Behind a robot's elbow, a 9 mm cable bundle enters a chamber and winds round a turning pipe. This part leads it in, holds a liner in place and steadies the pipe.

Datum: the cover's rear face, counting forward. The cover has four M4 threads on a 114 mm circle and an 88 mm bore, in which the liner's collar lies from 2 to 5.5 mm; the liner is 72 mm inside. The pipe is 52 mm outside and turns ±190°, at up to 400 °/s.

The bundle enters 32.6 mm from the axis through a split snap-in bush for an 11 mm hole in a 9 mm wall, whose nose must reach the collar at 2 mm. Seen from behind, it enters 15° anticlockwise of one of the threads. It then winds away clockwise at 31 mm radius and mustn't bend tighter than 20 mm. It is replaced with its plugs on, after the pipe is drawn out. Only the bundle's sleeve is greased. 3,000 a year.

Pipe and cable both rub on this part, and the pipe runs dry, so I make it of acetal. It is round apart from the cable's way, so it is turned and then milled.

A 124 mm flange, 7 mm thick, takes the screws. A 2 mm step, 87.9 mm across, enters the cover's bore and holds the liner's collar. Flange and step together make the 9 mm wall that the bush snaps into. The 52.3 mm bore steadies the pipe with 0.15 mm of play all round.

A spigot 71.8 mm across reaches 32 mm into the liner and fills the gap round the pipe, so the cable can only leave where I let it. From the bush the channel widens to one side round a 25 mm radius, which turns the cable into its winding without a kink.

Plugs won't pass an 11 mm hole. A 9.5 mm slot therefore opens the hole to the centre bore: with the pipe out, the cable slips sideways into the bore and the plugs follow.

CAD program (CadQuery, mm):

```python
"""Outlet guide. z counts forward along the pipe's axis; the cover's rear face lies at z = 80."""

import cadquery as cq

WRIST_TRUNK = 9
EDGE = 0.5

LINER_SEAT_D = 88
LINER_SEAT_COLLAR = 82  # the outlet guide clamps the liner's collar here
J4_LINER_BORE = 72
J4_COVER_START = 80

# in the guide's spigot: the harness turns round it from the bush into its helix
FLARE_END = 114
FLARE_HALF = 6.2
FLARE_RADIUS = 25
FLARE_CORNER = 6.1
FLARE_FLOOR = 12
FLARE_RUN_OUT = 40

OUTLET_GUIDE_START = 73
FLANGE_R = 124 / 2
COLLAR_R = (LINER_SEAT_D - 0.1) / 2
SPIGOT_R = (J4_LINER_BORE - 0.2) / 2
BORE_R = 52.3 / 2

OUTLET_HOLE_RADIUS = 32.6
OUTLET_HOLE_ANGLE = -150
OUTLET_HOLE_D = 11
OUTLET_HOLE_DEPTH = 12
OUTLET_HOLE_SLOT = WRIST_TRUNK + 0.5  # the slot lets the harness out into the bore

GUIDE_SCREWS_CIRCLE = 114
GUIDE_SCREWS_CLEARANCE = 4.5
GUIDE_SCREWS_GRIP = 7


def at_outlet(tool):
    """Turns a tool drawn on the +x side to the outlet's angle."""
    return tool.rotate((0, 0, 0), (0, 0, 1), OUTLET_HOLE_ANGLE)


# Radius and station along the outside, then back along the bore
guide = (
    cq.Workplane("XZ")
    .polyline([
        (FLANGE_R - EDGE, OUTLET_GUIDE_START),
        (FLANGE_R, OUTLET_GUIDE_START + EDGE),
        (FLANGE_R, J4_COVER_START - EDGE),
        (FLANGE_R - EDGE, J4_COVER_START),
        (COLLAR_R, J4_COVER_START),
        (COLLAR_R, LINER_SEAT_COLLAR - EDGE),
        (COLLAR_R - EDGE, LINER_SEAT_COLLAR),
        (SPIGOT_R, LINER_SEAT_COLLAR),
        (SPIGOT_R, FLARE_END - EDGE),
        (SPIGOT_R - EDGE, FLARE_END),
        (BORE_R + EDGE, FLARE_END),
        (BORE_R, FLARE_END - EDGE),
        (BORE_R, OUTLET_GUIDE_START + EDGE),
        (BORE_R + EDGE, OUTLET_GUIDE_START),
    ])
    .close()
    .revolve(360, (0, 0, 0), (0, 1, 0))
)

screw_holes = (
    cq.Workplane("XY", origin=(0, 0, OUTLET_GUIDE_START))
    .polarArray(GUIDE_SCREWS_CIRCLE / 2, 45, 360, 4)
    .circle(GUIDE_SCREWS_CLEARANCE / 2)
    .extrude(GUIDE_SCREWS_GRIP)
)

outlet_hole = (
    cq.Workplane("XY", origin=(OUTLET_HOLE_RADIUS, 0, OUTLET_GUIDE_START))
    .circle(OUTLET_HOLE_D / 2)
    .extrude(OUTLET_HOLE_DEPTH)
)

outlet_slot = (
    cq.Workplane("XY", origin=(18, 0, OUTLET_GUIDE_START))
    .box(OUTLET_HOLE_RADIUS + 2 - 18, OUTLET_HOLE_SLOT, OUTLET_HOLE_DEPTH, centered=(False, True, False))
    .edges("|Z")
    .fillet(3.2)
)

flare_bore = (
    cq.Workplane("XY", origin=(OUTLET_HOLE_RADIUS, 0, LINER_SEAT_COLLAR))
    .circle(FLARE_HALF)
    .extrude(FLARE_END - LINER_SEAT_COLLAR)
)

flare_top = FLARE_END + 0.2
flare = (
    cq.Workplane("YZ", origin=(FLARE_FLOOR, 0, 0))
    .moveTo(-FLARE_RUN_OUT, flare_top)
    .lineTo(-FLARE_HALF - FLARE_CORNER, flare_top)
    .tangentArcPoint((FLARE_CORNER, -FLARE_CORNER))
    .lineTo(-FLARE_HALF, LINER_SEAT_COLLAR + FLARE_CORNER)
    .tangentArcPoint((FLARE_CORNER, -FLARE_CORNER))
    .lineTo(FLARE_HALF - FLARE_CORNER, LINER_SEAT_COLLAR)
    .tangentArcPoint((FLARE_CORNER, FLARE_CORNER))
    .lineTo(FLARE_HALF, flare_top - FLARE_RADIUS)
    .tangentArcPoint((FLARE_RADIUS, FLARE_RADIUS))
    .lineTo(FLARE_RUN_OUT, flare_top)
    .lineTo(FLARE_RUN_OUT, flare_top + 2 * FLARE_HALF)
    .lineTo(-FLARE_RUN_OUT, flare_top + 2 * FLARE_HALF)
    .close()
    .extrude(LINER_SEAT_D / 2 - FLARE_FLOOR)
)

result = (
    guide
    .cut(at_outlet(outlet_slot))
    .cut(at_outlet(flare))
    .cut(at_outlet(outlet_hole))
    .cut(at_outlet(flare_bore))
    .cut(screw_holes)
)
```
